Design the closure for one end of a slew drive's worm tube. It also takes the worm's thrust. Distances count outward from the housing's end face.

- Thrust: 158 kN·m on a 364 mm radius, so 434 kN. It comes from a bearing cup whose back lies 8 mm inside, through shims averaging 1.14 mm (84 mm bore).
- End face: 140 mm wide, 120 high, bore 105 mm, four M20 threads at 104 × 86 mm, 39 deep.
- Shaft: 48 mm diameter up to 12 mm out, for a 48 × 62 × 8 shaft seal; then a hand-drive hexagon, 30 mm across flats and 34 across corners, ending at 39 mm.
- Hexagon's cover: 93.6 mm flange, 5 thick; hollow 10 mm deep; four M6 screws on an 80 mm circle.
- Grease comes along a 6 mm channel in the bore's side, level with the axis, ending 2.5 mm inside. It must reach seal and bearing.
- Mud and hosing, IP65.
- 500 a year.

434 kN tries to push this cap off the housing, so it is a thick plate milled from 42CrMo4. Four M20 class 12.9 screws clamp it with 4 × 200 = 800 kN. The plate is 36 mm thick: the screw heads sink 20 mm to lie flush, and 16 mm stays under them. In the plate I estimate up to 570 MPa, under the screw heads, against a yield of about 650, still to be tested. The heads' seats are pressed harder: 200 kN on a ring from 22 to 28.9 mm, 275 mm², is about 730 MPa. They may yield and settle, so the test must also show that the clamping stays well above 434 kN.

A spigot of 104.94 mm centres the cap in the bore. It is 6.86 mm long, which with 1.14 mm of shims makes up the 8 mm to the cup.

A notch 10 mm wide on each side of the spigot leads grease from the channel into an 84 mm room before the shaft seal. With two notches the cap fits either way up.

The cover sits in a recess 5 mm deep. Its joint is then at 31 mm and the end of its hollow at 41 mm, 2 mm clear of the hexagon. O-ring grooves in both joint faces keep water out.

The part in build123d (millimetres):

```python
"""End cap."""

from math import cos, radians, sin, tan
from build123d import *

EDGE = 1  # chamfer of machined edges
DRAFT = 1.2
BOSS_END = 228
BOSS_WIDTH = 140
BOSS_HEIGHT = 120
BOSS_CHAMFER = 9
BOSS_ROUND = 4
BEARING_D = 105
BEARING_WIDTH = 32
SHOULDER_X, TANDEM_PITCH = 145, 43
BEARING_XS = (SHOULDER_X, SHOULDER_X + TANDEM_PITCH)
CUP_X = BEARING_XS[-1] + BEARING_WIDTH
NOTCH_WIDTH = 10
CAP_THICK = 36
SPIGOT_PLAY, CAGE_ROOM_D, CAGE_ROOM_Z, CAP_BORE_D = 0.06, 84, 1, 50
CAP_SCREW_D = 20
CAP_SCREW_GRID, CAP_SCREW_WELL_D, CAP_SCREW_SUNK = (104, 86), 31.5, 20
SHAFT_SEAL_D = 62
SHAFT_SEAL_WIDTH = 8
SEAL_SEAT_FLOOR = CAGE_ROOM_Z + EDGE + SHAFT_SEAL_WIDTH
SHIMS = 3
SHIM_THICK = 0.38
END_CAP_SPIGOT = BOSS_END - CUP_X - SHIMS * SHIM_THICK
CAP_ORING, COVER_ORING, CORD, GROOVE_WIDTH, GROOVE_DEPTH = 106, 60, 2, 2.7, 1.5
COVER_D = 94
COVER_FLANGE = 5
COVER_SCREW_D = 6
COVER_SCREW_R = 40
COVER_SCREW_THREAD = 14
COVER_SCREW_DRILLED = 18
SCREWS = {6: (1, 10, 5, 6.6, 11), 10: (1.5, 16, 8, 11, 18), 12: (1.75, 18, 10, 13.5, 20), 16: (2, 24, 14, 17.5, 26),
          20: (2.5, 30, 17, 22, 33)}
POINT = 1 / tan(radians(118 / 2))  # length of a drill's point, by its radius
UPWARD = (Align.CENTER, Align.CENTER, Align.MIN)


def polar(r, angle, z=0):
    return (r * cos(radians(angle)), r * sin(radians(angle)), z)


def outline(corners, plane=Plane.XZ):
    """A closed sketch through corners (u, v), or (u, v, radius) where one is rounded."""
    with BuildSketch(plane) as sketch:
        with BuildLine():
            Polyline([c[:2] for c in corners], close=True)
        make_face()
        for u, v, radius in (c for c in corners if len(c) == 3):
            fillet(sketch.vertices().sort_by_distance((u, v, 0))[0], radius)
    return sketch.sketch


def band(r0, r1, z0, z1):
    """The section of a square groove or ring."""
    return outline([(r0, z0), (r1, z0), (r1, z1), (r0, z1)])


def tapped_hole(d, thread, drilled, sink=None):
    """A blind tapped hole from z = 0 down, with its countersink and the drill's point."""
    r, core, mouth = d / 2, round(d - SCREWS[d][0], 1) / 2, (sink or d + EDGE) / 2
    with BuildPart() as hole:
        revolve(outline([(0, 0), (mouth, 0), (r, r - mouth), (r, -thread), (core, -thread), (core, -drilled),
                         (0, -drilled - core * POINT)]), Axis.Z)
    return hole.part


def recess(d, depth, lead_in):
    """A flat-bottomed bore from z = 0 down, chamfered at its mouth."""
    with BuildPart() as bore:
        revolve(outline([(0, 0), (d / 2 + lead_in, 0), (d / 2, -lead_in), (d / 2, -depth), (0, -depth)], Plane.YZ), Axis.Z)
    return bore.part


def boss_corners():
    """The outline of the worm tube's ends and of the caps on them; the sides lean in from the parting."""
    half, top = BOSS_WIDTH / 2, BOSS_HEIGHT / 2
    side = half - (top - BOSS_CHAMFER) * tan(radians(DRAFT))
    upper = [(half, 0), (side, top - BOSS_CHAMFER, BOSS_ROUND), (side - BOSS_CHAMFER, top, BOSS_ROUND),
             (BOSS_CHAMFER - side, top, BOSS_ROUND), (-side, top - BOSS_CHAMFER, BOSS_ROUND)]
    return upper + [(-c[0], -c[1], *c[2:]) for c in upper]


COVER_SCREWS = [Pos(polar(COVER_SCREW_R, a)) for a in range(45, 360, 90)]


def bearing_cap(spigot):
    """The cap before its cover's recess is cut. z = 0 lies on the housing's end face and z points outward; the spigot holds the bearing's cup."""
    r, seat, groove = (BEARING_D - SPIGOT_PLAY) / 2, SHAFT_SEAL_D / 2, (CAP_ORING + CORD) / 2
    with BuildPart() as cap:
        extrude(outline(boss_corners(), Plane.XY), CAP_THICK, dir=(0, 0, 1))
        chamfer(cap.edges().group_by(Axis.Z)[-1], EDGE / 2)
        revolve(outline([(0, 0), (r, 0), (r, EDGE / 2 - spigot), (r - EDGE / 2, -spigot), (0, -spigot)]), Axis.Z)
        # Room for the rollers' cage, the shaft seal's seat and the shaft's way out
        revolve(outline([(0, -spigot), (CAGE_ROOM_D / 2, -spigot), (CAGE_ROOM_D / 2, CAGE_ROOM_Z), (seat + EDGE / 2, CAGE_ROOM_Z), (seat, CAGE_ROOM_Z + EDGE / 2),
                         (seat, SEAL_SEAT_FLOOR), (CAP_BORE_D / 2, SEAL_SEAT_FLOOR), (CAP_BORE_D / 2, CAP_THICK), (0, CAP_THICK)]), Axis.Z, mode=Mode.SUBTRACT)
        revolve(band(groove - GROOVE_WIDTH / 2, groove + GROOVE_WIDTH / 2, 0, GROOVE_DEPTH), Axis.Z, mode=Mode.SUBTRACT)
        # A grease notch on each side of the spigot, so that the cap fits either way up
        with Locations((0, 0, -spigot)):
            Box(BEARING_D, NOTCH_WIDTH, spigot - EDGE, align=UPWARD, mode=Mode.SUBTRACT)
        with Locations((0, 0, CAP_THICK)), GridLocations(*CAP_SCREW_GRID, 2, 2):
            CounterBoreHole(SCREWS[CAP_SCREW_D][3] / 2, CAP_SCREW_WELL_D / 2, CAP_SCREW_SUNK)
    return cap.part


blank, groove, floor = bearing_cap(END_CAP_SPIGOT), (COVER_ORING + CORD) / 2, CAP_THICK - COVER_FLANGE
with BuildPart() as cap:
    add(blank)
    # The cover's recess, O-ring groove and threads
    with Locations((0, 0, CAP_THICK)):
        add(recess(COVER_D, COVER_FLANGE, EDGE / 2), mode=Mode.SUBTRACT)
    revolve(band(groove - GROOVE_WIDTH / 2, groove + GROOVE_WIDTH / 2, floor - GROOVE_DEPTH, floor), Axis.Z, mode=Mode.SUBTRACT)
    with Locations((0, 0, floor)), Locations(COVER_SCREWS):
        add(tapped_hole(COVER_SCREW_D, COVER_SCREW_THREAD, COVER_SCREW_DRILLED), mode=Mode.SUBTRACT)

result = cap.part
```
